- Shuts the service opening at the front of a robot's axle box against stones, brush and mud. The box has a drain, so it needn't be watertight.
- Datum: the middle of the box's width, at the height of the axle's rocking axis.
- Box front: flat, 242 mm wide, from 51 mm below to 74 mm above the datum.
- Opening: 152 mm wide, from 28 mm below to 37 mm above.
- M5 threads, 5 mm deep, at 0 and ±59 across, both 37 mm below and 46 mm above; two more at ±86, 10 mm above.
- Lashing loops of 8 mm rod stand on the front at ±115 mm.
- It comes off for service, so it should be light and cheap to replace when bent.
- Needed: 80 a year.

This is the piece that takes the knocks and gets replaced, so it stays a flat plate: 3 mm of aluminium 5052-H32, cut by laser, deburred and painted. The alloy stands up to salt and mud and weighs about a third of steel.

It measures 216 × 121 mm. In width the lashing loops decide: their inner sides are at 111 mm, the plate ends at 108 mm, and it lifts straight off between them. In height it stays 2 mm inside the box front at top and bottom. It laps the opening by 32 mm at the sides and by at least 21 mm above and below.

Eight 5.5 mm holes match the threads. With 3 mm of plate, an M5 × 8 screw uses the 5 mm of thread fully and doesn't stick out into the box. The corners are rounded to 4 mm.

CAD program (OpenSCAD, mm):

```openscad
// Nose cover: x across, y up, its back on z = 0. The brief's datum lies at x = 0, y = 235.

$fn = 96;
eps = 0.01;

CLEAR_5 = 5.5;

function pair(x, y = 0) = [[-x, y], [x, y]];

SHEET = 3;
BOX_TOP = 309;
BOX_CHIN = 184;
NOSE_BOLTS = concat([for (y = [-59, 0, 59], z = [198, 281]) [y, z]], pair(86, 245));

module panel(x0, x1, y0, y1, r = 0) {
    offset(r = r)
        offset(delta = -r)
            translate([x0, y0])
                square([x1 - x0, y1 - y0]);
}

module pierce(points, d, t) {
    for (p = points)
        translate([p[0], p[1], -eps])
            cylinder(d = d, h = t + 2 * eps);
}

difference() {
    linear_extrude(height = SHEET)
        panel(-108, 108, BOX_CHIN + 2, BOX_TOP - 2, 4);
    pierce(NOSE_BOLTS, CLEAR_5, SHEET);
}
```
